Needed: the lower lid of a small winch servo, 10,000 a year. It closes the motor and electronics bay and takes the heads of the screws that clamp the whole case. Datum: centre of the seam with the body, Z up into the body, X toward the lead.

- Body outline at the seam 40.5 × 20.2 mm, corners R1, wall 1.2.
- Four 2 mm screws at (±17.7, ±7.5), heads 3.5 × 1.3, under-head faces at Z −4.1.
- Circuit board from X 0.8 to 18.8, 17.4 wide, underside at Z 2.6, held from above by ledges. A foam pad, 8 mm high when free, must press it up at X 5.9, where its transistors end at Z 1.5. A tug on the lead must not pull the board down.
- The motor, 17 mm across at (−9.2, 0), reaches down to Z −2.1, and its rear boss, 6 mm across, to Z −3.3. Motor tags reach down to Z −3.4 at (−9.2, ±6).
- Lead grommet at the +X end, centre Z −1.3, neck 5.7 × 3.1, to be gripped against the body.
- The servo bay ends at Z −8.2. Splashes are possible.

The lid needs a shallow tray with local lips, so it is moulded in PA6-GF30, which also stands the lasting clamp of the screws.

The floor is 1.2 mm thick with its inside at Z −3.8, 0.4 mm below the motor tags. That leaves 5.3 mm for the foam pad, squeezing it by a third. Corner reliefs bring the screw seats up to Z −4.1, and the floor steps up over them to keep its thickness.

Two side lips, 11.4 mm long, rise to Z 2.45. They locate the lid inside the body's walls and stop the board after 0.15 mm if the lead is pulled. A short lip at the far end does the locating there.

The lead outlet is a slot 5.4 mm wide and 2.6 mm high below the seam. The body closes it and squeezes the 3.1 mm neck by a sixth. It is open at the top, so the mould needs no slide.

Sealant keeps splashes out: dry, the 1.2 mm rim and the screw heads would let water creep in to the electronics. At assembly a 0.5 mm bead of silicone-free, one-part polyurethane sealant goes all round the rim, up to both sides of the lead outlet, where the squeezed neck takes over, and a dab goes under each head. The screws are driven while it is wet. For a repair, the lid has to be cut loose along the seam. Silicone won't do, even neutral-cure: its vapour would foul the brushes and commutator of the motor shut in with it.

The model, in build123d:

```python
"""Bottom cover. Z = 0 is its underside; the brief's datum, the seam with the body, lies at Z = 5 here."""

import math
from build123d import *

LENGTH, WIDTH = 40.5, 20.2  # at the seam with the body
DRAFT = 0.5
WALL = 1.2
CORNER_R = 1.0
EDGE_R = 0.3
LOW_SEAM = 5.0
SLOPE_HIGH, SLOPE_IN = 2.6, 0.6  # the bottom cover's lower edge
RELIEF_X, RELIEF_Y, SCREW_SEAT = 15.0, 5.4, 0.9
SCREW_PITCH = (35.4, 15.0)
COLUMN_R = 2.2
TRAY_COLUMN_R = 2.6
INSIDE_R = 0.3
LIP_THICK = 0.95
LIP_HIGH = 0.8
LIP_PLAY = 0.1
SCREW_HOLE = 2.2
END_PLAY = 0.15
LEDGE_X = (2.8, 12.4)
CASE_SCREWS = [(x * SCREW_PITCH[0] / 2, y * SCREW_PITCH[1] / 2) for x in (1, -1) for y in (1, -1)]
BOARD_Z = 7.6
OUTLET_W = 5.4
OUTLET_FLOOR = 2.4


def rise(sketch, z0, z1, lean=0.0, mode=Mode.ADD, end_r=0.0):
    """Extrudes each face of a sketch from z0 to z1, narrowing by the draft angle "lean", and rounds the far end by end_r."""
    for face in sketch.faces():
        with BuildPart() as feature:
            extrude(Pos(0, 0, z0) * face, amount=abs(z1 - z0), dir=(0, 0, z1 - z0))
            if lean:
                draft([f for f in feature.faces() if f.bounding_box().size.Z > 0.01], Plane((0, 0, z0), z_dir=(0, 0, z1 - z0)), lean)
            if end_r:
                fillet(feature.edges().filter_by_position(Axis.Z, z1 - 0.01, z1 + 0.01), end_r)
        add(feature.part, mode=mode)


def pads(size, r, *places):
    with BuildSketch() as sketch:
        with Locations(*places or [(0, 0)]):
            RectangleRounded(*size, r) if r else Rectangle(*size)
    return sketch.sketch


def post(d, places, z0, z1, lean=0.0, mode=Mode.ADD):
    """Round bosses or cored holes, d across at z0, that narrow by the draft angle "lean" toward z1."""
    high, seat = abs(z1 - z0), (Align.CENTER, Align.CENTER, Align.MIN)
    with Locations(*[Plane((x, y, z0), x_dir=(1, 0, 0), z_dir=(0, 0, z1 - z0)) for x, y in places]):
        if lean:
            Cone(d / 2, d / 2 - high * math.tan(math.radians(lean)), high, align=seat, mode=mode)
        else:
            Cylinder(d / 2, high, align=seat, mode=mode)


def case_size(z, inset=0.0):
    less = 2 * (inset + abs(z - LOW_SEAM) * math.tan(math.radians(DRAFT)))
    return LENGTH - less, WIDTH - less


def room(z, inset, column_r):
    """The inside of the case at z, with a screw column in each corner."""
    with BuildSketch() as sketch:
        Rectangle(*case_size(z, inset))
        with GridLocations(SCREW_PITCH[0] + 4 * column_r, SCREW_PITCH[1] + 4 * column_r, 2, 2):
            RectangleRounded(6 * column_r, 6 * column_r, column_r, mode=Mode.SUBTRACT)
    return sketch.sketch


slope = math.degrees(math.atan(SLOPE_IN / SLOPE_HIGH))
lip_x, lip_y = case_size(LOW_SEAM, WALL + LIP_PLAY + LIP_THICK / 2)
with BuildPart() as cover:
    # Polyurethane sealant goes on the rim and under the screw heads at assembly
    rise(pads(case_size(LOW_SEAM), CORNER_R), LOW_SEAM, SLOPE_HIGH, DRAFT)
    rise(cover.faces().sort_by(Axis.Z)[0].moved(Pos(0, 0, -SLOPE_HIGH)), SLOPE_HIGH, 0, slope)
    fillet(cover.edges().filter_by_position(Axis.Z, SLOPE_HIGH - 0.01, SLOPE_HIGH + 0.01), 3)
    fillet(cover.edges().group_by(Axis.Z)[0], EDGE_R)
    reliefs = [(x * (RELIEF_X + 5), y * (RELIEF_Y + 5)) for x in (1, -1) for y in (1, -1)]
    rise(pads((10, 10), COLUMN_R - 0.2, *reliefs), 0, SCREW_SEAT, 5, Mode.SUBTRACT)
    # Tray, its floor stepped up over the reliefs
    with BuildPart(mode=Mode.SUBTRACT):
        rise(room(LOW_SEAM, WALL, TRAY_COLUMN_R), LOW_SEAM, WALL, 3, end_r=INSIDE_R)
        rise(pads([10 + 2 * WALL] * 2, COLUMN_R - 0.2 + WALL, *reliefs), 0, SCREW_SEAT + WALL, 5, Mode.SUBTRACT)
    post(SCREW_HOLE + 0.1, CASE_SCREWS, LOW_SEAM, SCREW_SEAT, 1, Mode.SUBTRACT)
    # Lips locate it in the body; the tall pair stops the board if the lead is pulled
    middle, long = sum(LEDGE_X) / 2, LEDGE_X[1] - LEDGE_X[0] + 2
    rise(pads((long, LIP_THICK + 0.6), 0, (middle, lip_y / 2 + 0.3), (middle, -lip_y / 2 - 0.3)), WALL, LOW_SEAM, DRAFT)
    rise(pads((long - 0.2, LIP_THICK), 0, (middle, lip_y / 2 - 0.05), (middle, -lip_y / 2 + 0.05)), WALL, BOARD_Z - END_PLAY, DRAFT)
    rise(pads((LIP_THICK + 0.6, 6), 0, (-lip_x / 2 - 0.3, 0)), WALL, LOW_SEAM, DRAFT)
    rise(pads((LIP_THICK, 5.8), 0, (-lip_x / 2 + 0.05, 0)), WALL, LOW_SEAM + LIP_HIGH, DRAFT)
    rise(pads((4 * WALL, OUTLET_W), 0, (LENGTH / 2 - WALL / 2, 0)), LOW_SEAM, OUTLET_FLOOR, 1, Mode.SUBTRACT)

result = cover.part
```
